- **Role:** holds the fixed end of a hanging hose loop on a lift truck's mast. The other end rises with the inner mast.
- **Datum:** top face and front edge of the steel cross tie that it stands on. The tie is 90 mm from front to back.
- **Clamp:** bought, for two 14 mm hoses running upright. 30 mm high, 50 wide, 32 deep, on one central M8 × 45 screw; its back lies in the plane of the tie's front edge.
- **Moving clamp:** 120 mm to the side. Its centre travels from 385 mm below the datum to 550 above.
- **Loop:** may hang to 490 mm below the datum.
- **Load:** a snagged hose can pull with 500 N.
- **Conditions:** dry, indoors, some oil.
- **Quantity:** 300 a year.

The height of the clamp decides this part. With its centre at height c, the loop holds about c + 663 mm of hose when the mast is down. Right up, it needs 550 - c for the rise and 188 for a half turn of 60 mm radius. That makes c at least 38 mm, and about 53 with 15 mm of straight hose at each clamp. A clamp set directly on the tie, at 15 mm, leaves the hose too short.

I put the centre at 55 mm. The lug is a plain upright plate 70 mm high, so it ends level with the clamp's top, and 50 mm wide like the clamp. It is laser cut from S235 and welded to the tie, flush with the front edge.

Through the clamp's 32 mm, 13 mm of screw remain, so 15 mm plate with an M8 thread takes them all. A pull of 500 N at 55 mm bends the foot to 15 MPa.

The model, in FreeCAD:

```python
"""Clamp lug. Stands on the post tie, and carries the fixed end of a hanging loop.

Drawn at the truck's x and z, x forward and z up: the tie's top face is z = 730, its front edge x = 680. y = 0 is the lug's own middle.
"""

import FreeCAD as App
import Part
from FreeCAD import Vector

post_tie_x, post_tie_z = (590, 680), (700, 730)
clamp_lug_t, clamp_lug_top = 15, 800  # so high, the hanging loops are long enough for the inner mast's rise
clamp_size = (30, 50)
X = Vector(1, 0, 0)

loop_z = clamp_lug_top - clamp_size[0] / 2

lug = Part.makeBox(
    clamp_lug_t, clamp_size[1], clamp_lug_top - post_tie_z[1],
    Vector(post_tie_x[1] - clamp_lug_t, -clamp_size[1] / 2, post_tie_z[1]),
)
# Plain holes; through holes that are tapped stand at the thread's diameter.
lug = lug.cut(Part.makeCylinder(8 / 2, clamp_lug_t, Vector(post_tie_x[1], 0, loop_z), -X))

result = lug
Part.show(result)
```
